On a self-service coffee counter, a robot arm lowers a full 12 oz paper cup straight down into a holder and may leave it there. The cup is 60 mm across the foot, widens evenly to 85 mm at the top, and is 113 mm high; full, it weighs about 0.4 kg. The arm holds it under the rim, and needs free space from 50 mm above the cup's foot upward. The holder is fixed to a flat counter from above, within a circle of 120 mm. Guests knock against it, and hot coffee runs into it. Make 600 a year.

At 600 a year a simple two-part mould is justified, and polypropylene stands hot coffee and daily wiping.

The bowl is 24 mm deep, Ø77 at the mouth and Ø70 at the floor. The 60 mm foot enters with 8.5 mm to spare all round and ends with 5 mm, so the cup drops in without touching if the arm is a little off. The stand is 48 mm high and ends 24 mm above the cup's foot, clear of the arm's space from 50 mm up.

Two M4 countersunk screws, 25 mm apart, go through the bowl's floor into the counter. Posts carry their load down, so the floor isn't bent when they are tightened. The rest is cored out from below to walls of about 2 mm, which cool evenly, except at the rim. The core reaches up to 2 mm under the top. If it stopped 6 mm under, the rim's eight corners would be solid and 5 to 6.6 mm thick; they would cool last and show sink marks. What is left is 3.7 mm thick at most, where the outer wall meets the bowl's; a faint sink mark may still show there.

Outside it is an octagon that twists by 15°. Its corner radius shrinks from 49.5 to 43.5 mm on the way up; that taper outweighs the twist, so the faces leave the mould in a straight pull.

The part in build123d (millimetres):

```python
"""Cup stand. z = 0 lies on the counter, and the cup's foot stands at z = 24."""

import math
from build123d import *

CLEAR = {2.5: 2.9, 3: 3.4, 4: 4.5, 6: 6.6, 8: 9}
SUNK_HEAD = 2.24
STAND_H = 48
STAND_FOOT_R = 49.5
STAND_TOP_R = 43.5
STAND_TWIST = 15
STAND_BORE_D = 77
STAND_FLOOR_D = 70
STAND_DEPTH = 24
STAND_HOLES = 25
STAND_WALL, STAND_SCREW = 2, (4, 30)


def on_face(r, angles, z, down=False):
    """Places on a bolt circle; their z points up, or down if asked."""
    return [Rot(0, 0, a) * Pos(r, 0, z) * Rot(180 * down, 0, 0) for a in angles]


def eased(points):
    """An outline of (r, z); a third number chamfers that corner."""
    out = []
    for k, (r, z, *size) in enumerate(points):
        if not size:
            out.append((r, z))
            continue
        for other in (points[k - 1], points[(k + 1) % len(points)]):
            f = size[0] / math.hypot(other[0] - r, other[1] - z)
            out.append((r + (other[0] - r) * f, z + (other[1] - z) * f))
    return out


def half_section(points):
    with BuildSketch(Plane.XZ) as sketch:
        Polygon(*eased(points), align=None)
    return sketch.sketch


def turned(points):
    with BuildPart() as part:
        revolve(half_section(points), Axis.Z)
    return part.part


STAND_FLOOR = STAND_H - STAND_DEPTH


def stand_body(wall=0, height=STAND_H):
    with BuildPart() as part:
        for z in (0, height / 2, height):
            with BuildSketch(Plane.XY.offset(z)):
                RegularPolygon(STAND_FOOT_R + (STAND_TOP_R - STAND_FOOT_R) * z / STAND_H - wall, 8, rotation=22.5 + STAND_TWIST * z / STAND_H)
        loft()
    return part.part


def stand_places(z):
    return on_face(STAND_HOLES / 2, (45, 225), z)


def stand_bowl():
    """The bowl for the cup's foot, and two countersunk holes through its floor."""
    hole, head = CLEAR[STAND_SCREW[0]] / 2, SUNK_HEAD * STAND_SCREW[0] / 2
    way = turned([(0, 0), (hole - 0.2, 0), (hole, STAND_FLOOR + hole - head), (head, STAND_FLOOR), (0, STAND_FLOOR)])
    with BuildPart() as part:
        revolve(half_section([(0, STAND_FLOOR), (STAND_FLOOR_D / 2, STAND_FLOOR, 1), (STAND_BORE_D / 2, STAND_H), (0, STAND_H)]), Axis.Z)
        with Locations(*stand_places(0)):
            add(way)
    return part.part


def stand_room():
    """Cored out from below, round the bowl and two screw posts"""
    under, post = STAND_FLOOR - STAND_WALL, STAND_SCREW[0]
    boss = turned([(0, 0), (post, 0), (post + 0.3, under - 1), (post + 1.3, under), (0, under)])
    with BuildPart() as part:
        add(stand_body(STAND_WALL, STAND_H - STAND_WALL))  # reaches into the rim's corners, which would sink if they were solid
        revolve(half_section([(0, under), (STAND_FLOOR_D / 2 + STAND_WALL - 0.5, under, 2), (STAND_BORE_D / 2 + STAND_WALL - 0.2, STAND_H), (0, STAND_H)]),
                Axis.Z, mode=Mode.SUBTRACT)
        with Locations(*stand_places(0)):
            add(boss, mode=Mode.SUBTRACT)
    return part.part


with BuildPart() as part:
    add(stand_body())
    add([stand_bowl(), stand_room()], mode=Mode.SUBTRACT)

result = part.part
```
